Two small servo motors lie crosswise in a robot's forearm, each hung in a 45 × 42 mm window by a plate that also sets its belt tension over about 3 mm. Zero is the motor's axis on its flange face: the motor is 40 mm square and weighs 0.42 kg, with a 30 mm pilot and four M3 threads on a 46 mm circle at 45° to its sides, two opposite ones being taken by long screws that hold a brake above the belt. The forearm has M3 threads at (−28, 0) and (28, 0), the belt pulls about 50 N roughly along x, and the pulley's lower flange turns 3 mm above zero with the belt passing over the motor's screws. At two per arm, 3,000 are needed a year.

Height is the tight dimension: the pulley turns 3 mm above the motor's face. A 2.5 mm plate leaves 0.5 mm, so no screw head may stand up under the belt. Two of the motor's four holes are countersunk for flush M3 screws; the other two stay plain for the brake's long ones.

The outline, 68 × 42 mm, spans the window and rests on the forearm at both ends. There, slots 3.4 mm wide let the plate slide 3 mm along x before it is clamped. The 30.3 mm hole takes the motor's pilot.

With a 50 N pull, strength hardly matters. Steel DC01 gives a stiff, thin plate that is laser-cut flat, countersunk in a jig, deburred and zinc-plated. The plate is the same for both motors, so there is one part to stock.

CAD program (build123d, mm):

```python
"""Wrist motor plate."""

from math import acos, cos, radians, sin, tan
from typing import NamedTuple
from build123d import *

STOCK = 2
LEAD_IN = 0.5
Z = Vector(0, 0, 1)


def polar(r, angle, centre=(0, 0)):
    return centre[0] + r * cos(radians(angle)), centre[1] + r * sin(radians(angle))


def ring(d, count, start=0, centre=(0, 0)):
    return [polar(d / 2, start + 360 * k / count, centre) for k in range(count)]


def level(z):
    """The plan (x, y) at z."""
    return Plane.XY.offset(z)


def on(plane, spots):
    return [plane.from_local_coords(spot) for spot in spots]


def traced(runs):
    """The face inside a chain of corners (one point) and arcs (three points)."""
    with BuildSketch() as sketch:
        with BuildLine():
            for run, following in zip(runs, runs[1:] + runs[:1]):
                if len(run) == 3:
                    ThreePointArc(*run)
                if (Vector(run[-1]) - Vector(following[0])).length > 1e-6:
                    Line(run[-1], following[0])
        make_face()
    return sketch.sketch.face()


def rounded(corners, inset=0):
    """An anticlockwise polygon of (u, v) or (u, v, radius), drawn in by inset."""
    runs = []
    for before, corner, after in zip(corners[-1:] + corners[:-1], corners, corners[1:] + corners[:1]):
        point = Vector(corner[:2])
        back, ahead = (Vector(before[:2]) - point).normalized(), (Vector(after[:2]) - point).normalized()
        half, middle = acos(back.dot(ahead)) / 2, (back + ahead).normalized()
        convex = 1 if ahead.cross(back).Z > 0 else -1
        point += middle * convex * inset / sin(half)
        if len(corner) == 2 or not corner[2]:
            runs.append([point])
            continue
        r = max(corner[2] - convex * inset, 0.5)
        runs.append([point + back * r / tan(half), point + middle * (r / sin(half) - r), point + ahead * r / tan(half)])
    return traced(runs)


def slab(plane, face, start, end):
    with BuildPart() as body:
        extrude(plane(start) * face, amount=abs(end - start), dir=(plane(end).origin - plane(start).origin).normalized())
    return body.part


def turned(profile, at=(0, 0, 0), way=Z):
    """A revolve of (radius, height) or (radius, height, fillet) about an axis."""
    with BuildPart() as body:
        revolve(Plane.XZ * rounded(profile), Axis.Z)
    return Plane(at, z_dir=way).location * body.part


def peg(at, way, r, length, taper=0):
    return turned([(0, 0), (r, 0), (r - taper * length, length), (0, length)], at, way)


PITCH = {3: 0.5, 4: 0.7, 5: 0.8, 6: 1, 8: 1.25, 10: 1, 12: 1.75}  # M10 is the fine thread, M10x1
TAP_DRILL = {3: 2.5, 4: 3.3, 5: 4.2, 6: 5, 8: 6.8, 10: 9, 12: 10.2}
CLEARANCE = {3: 3.4, 4: 4.5, 5: 5.5, 6: 6.6}
CAP_HEAD = {3: (5.5, 2.5), 4: (7, 3), 5: (8.5, 4), 6: (10, 5), 8: (13, 6)}
WASHER = {4: (4.3, 9, 0.8), 5: (5.3, 10, 1), 6: (6.4, 12, 1.6), 8: (8.4, 23, 4)}  # M8: DIN 6340, hardened
SUNK_HEAD = 2.24
DRILL_POINT = 140


class Drilled(NamedTuple):
    """Holes that open toward way. depth is that of the full diameter."""
    points: list
    way: Vector
    d: float
    depth: float
    tap: int = 0
    thread: float = 0
    sink: float = 0
    flat: bool = False
    ream: bool = False

    def tools(self):
        r, top = self.d / 2, max(self.tap, self.d) / 2
        mouth = [(top, top - self.sink / 2), (self.sink / 2 + 0.5, 0.5)] if self.sink else [(top, 0.5)]
        if self.ream:
            foot = [(r - 0.1, -self.depth - 1), (r - 0.1, -self.depth), (r, -self.depth)]
        else:
            foot = [(r, -self.depth)] + ([(r, -self.thread), (top, -self.thread)] if self.tap else [])
        tip = foot[0][1] - (0 if self.flat else foot[0][0] / tan(radians(DRILL_POINT / 2)))
        tool = turned([(0, tip), *foot, *mouth, (0, 0.5)])
        return [Plane(point, z_dir=self.way).location * tool for point in self.points]


class Bored(NamedTuple):
    """A round seat or spot face, cut from the cored diameter out to d, or round an island. A fit has a lead-in."""
    at: tuple
    way: Vector
    d: float
    depth: float
    cored: float = 0
    island: float = 0
    fit: bool = False

    def tools(self):
        r, hub = self.d / 2, self.island / 2 or max(self.cored / 2 - 20, 0)
        outer = [(r, -LEAD_IN), (r + LEAD_IN, 0)] if self.fit and not self.island else [(r, 0)]
        inner = [(hub - LEAD_IN, 0), (hub, -LEAD_IN)] if self.fit and self.island else [(hub, 0)]
        return [turned([(hub, -self.depth), (r, -self.depth), *outer, *inner], self.at, self.way)]


class Grooved(NamedTuple):
    """A retaining ring's groove in a bore; at is its inner wall."""
    at: tuple
    way: Vector
    d: float
    width: float

    def tools(self):
        return [peg(self.at, self.way, self.d / 2, self.width)]


class Milled(NamedTuple):
    """A pocket or face: all of the outline that stands above the floor plane, toward way."""
    floor: Plane
    way: Vector
    outline: Face
    depth: float
    facing: bool = False

    def tools(self):
        return [Solid.extrude(self.floor * self.outline, self.way * self.depth)]


class Chamfered(NamedTuple):
    """A lead-in on the straight edge between a face toward way and a wall toward out; at is the edge's middle."""
    at: Vector
    way: Vector
    out: Vector
    length: float
    size: float

    def tools(self):
        section = Plane(self.at, x_dir=self.out, z_dir=self.out.cross(self.way))
        return [slab(section.offset, rounded([(0, -self.size), (0, 0), (-self.size, 0)]), -self.length / 2, self.length / 2)]


def threaded(points, way, size, length, through=False):
    thread = length + (2 if through else 1.5) * PITCH[size]
    return Drilled(points, way, TAP_DRILL[size], thread + 2 * PITCH[size], size, thread)


class Screws(NamedTuple):
    """Screws whose heads lie at points, toward way, and clamp grip."""
    points: list
    way: Vector
    size: int
    length: int
    grip: float
    head: str = "Cap"
    washer: bool = False

    @property
    def lift(self):
        return WASHER[self.size][2] if self.washer else 0

    def below(self, depth):
        return [Vector(point) - self.way * depth for point in self.points]

    def clear(self, depth=0, skip=0):
        sink = SUNK_HEAD * self.size if self.head == "Countersunk" and not skip else 0
        return Drilled(self.below(skip), self.way, CLEARANCE[self.size], (depth or self.grip) + 0.5, sink=sink)

    def clear_from_behind(self):
        return Drilled(self.below(self.grip), -self.way, CLEARANCE[self.size], self.grip + STOCK + 0.5)

    def spot(self, depth, d=0):
        return Drilled(self.below(-depth), self.way, d or (WASHER[self.size][1] if self.washer else CAP_HEAD[self.size][0]) + 1, depth, flat=True)

    def tapped(self, through=0):
        return threaded(self.below(self.grip), self.way, self.size, through or self.length - self.grip - self.lift, bool(through))

    def tapped_from_behind(self, wall):
        return threaded(self.below(self.grip + wall), -self.way, self.size, wall, True)

    def moved(self, place):
        return self._replace(points=[(place * Pos(point)).position for point in self.points], way=(place * Pos(self.way)).position - place.position)


def machine(cuts):
    """Faces and pockets, then bores and their grooves, then holes and chamfers."""
    for kind in (Milled, Bored, Grooved, Drilled, Chamfered):
        if tools := [tool for cut in cuts if isinstance(cut, kind) for tool in cut.tools()]:
            add(tools, mode=Mode.SUBTRACT)


class Motor(NamedTuple):
    """An AC servo motor: flange on z = 0, shaft up, sockets toward +x. Flying leads leave there toward the rear."""
    side: float
    length: float
    pilot: float
    circle: float
    bolt: int
    shaft: float
    reach: float
    encoder: float
    brake: float = 0
    leads: bool = False

    @property
    def holes(self):
        return ring(self.circle, 4, 45)

    def socket(self, which):
        z = {"encoder": self.encoder / 2, "brake": self.encoder + self.brake / 2, "power": self.encoder + self.brake + 10}[which]
        return Vector(self.side / 2, 0, z - self.length)

    def outlet(self, which):
        return self.socket(which) + Vector(2.5, {"encoder": -9, "brake": -3, "power": 3}[which], -4)


SMALL_PLATE = 2.5
MOTOR_100 = Motor(40, 68, 30, 46, 3, 8, 22, 16)


def hub(place, stage, r):
    """The cast boss round an input shaft's bearings."""
    return place * peg((0, 0, stage.rear), Z, r, stage.mouth - stage.rear + STOCK)


WRIST_PLATE_SCREWS = Screws(on(level(SMALL_PLATE), [(-28, 0), (28, 0)]), Z, 3, 8, SMALL_PLATE, "Button")
BELT_TAKE_UP = 3


def spots(screws):
    return [(point.X, point.Y) for point in screws.points]


def pierce(centres, d):
    with Locations(*centres):
        Circle(d / 2, mode=Mode.SUBTRACT)


def motor_seat(motor, screws, pull, turn=0):
    """The motor's pilot and bolt holes, and slots along the pull of its belt."""
    pierce([(0, 0)], motor.pilot + 0.3)
    pierce(ring(motor.circle, 4, 45 + turn), CLEARANCE[motor.bolt])
    with Locations(*spots(screws)):
        SlotCenterToCenter(BELT_TAKE_UP, CLEARANCE[screws.size], rotation=pull, mode=Mode.SUBTRACT)


SMALL_MOTOR_SCREWS = Screws(on(level(SMALL_PLATE), MOTOR_100.holes[1::2]), Z, 3, 8, SMALL_PLATE, "Countersunk")  # flush under the belt
WRIST_PLATE_CUTS = [SMALL_MOTOR_SCREWS.clear()]

with BuildPart() as piece:
    with BuildSketch():
        RectangleRounded(68, 42, 5)
        motor_seat(MOTOR_100, WRIST_PLATE_SCREWS, 0)
    extrude(amount=SMALL_PLATE)
    machine(WRIST_PLATE_CUTS)

result = piece.part
```
